- Outlet under a drone's 30 litre spray tank, to which a suction filter is attached.
- Datum: z = 0 on the neck's lower rim, where the filter seals; the tank's underside is 22 mm above.
- Tank: HDPE, 3 mm wall, flat here, with a 32 mm hole. The joint must be permanent and leak-free.
- The filter's union nut has an M44 × 3 thread and reaches 12.4 mm up from the rim.
- A flat rubber seal, 26 mm inside and 44 mm outside, is pressed against the rim.
- Flow 8 litres a minute, by suction.
- Crop chemicals inside and out; vibration from the aircraft; the filter is taken off often.
- Quantity: 200 a year.

Only the tank's own plastic will weld to it, so the neck is HDPE. It is round throughout, and at 200 a year turning it from bar beats a mould.

It is spin-welded. A 31.8 mm spigot centres it in the tank's hole and ends level with the inside of the wall, so it doesn't stand up and hold liquid back. The shoulder round the hole, from 32 to 44 mm, gives about 715 mm² of weld.

The outside is threaded M44 × 3 over the lower 14 mm. The 8 mm above stays plain, so the nut stops clear of the weld.

The bore is 24 mm. At 8 L/min the liquid moves at 0.3 m/s, which costs the pumps hardly any suction. It is also smaller than the seal's 26 mm opening, so the rim supports the seal right to its inner edge. A 1.5 mm chamfer starts the nut.

The model, in build123d:

```python
"""Outlet neck. Spin-welded under the tank; z = 0 is its rim, and z points down, so the tank's underside is at z = -22."""

from build123d import *

TANK_T = 3
SUMP_D = 44
SUMP_L = 22
SUMP_MOUTH = 24
SUMP_SPIGOT = 32


def lathe(points, axis=Axis.Z):
    """The outline (radius, place along the axis) as a face, to be revolved."""
    spots = [(r, 0, a) if axis == Axis.Z else (a, r, 0) for r, a in points]
    return Face(Wire.make_polygon(spots))


def turned(points):
    with BuildPart(mode=Mode.PRIVATE) as piece:
        revolve(lathe(points), Axis.Z)
    return piece.part


r, spigot, end = SUMP_D / 2, (SUMP_SPIGOT - 0.2) / 2, -SUMP_L - TANK_T

result = turned([(SUMP_MOUTH / 2, 0), (r - 1.5, 0), (r, -1.5), (r, -SUMP_L), (spigot, -SUMP_L), (spigot, end + 0.5), (spigot - 0.5, end), (SUMP_MOUTH / 2, end)])
```
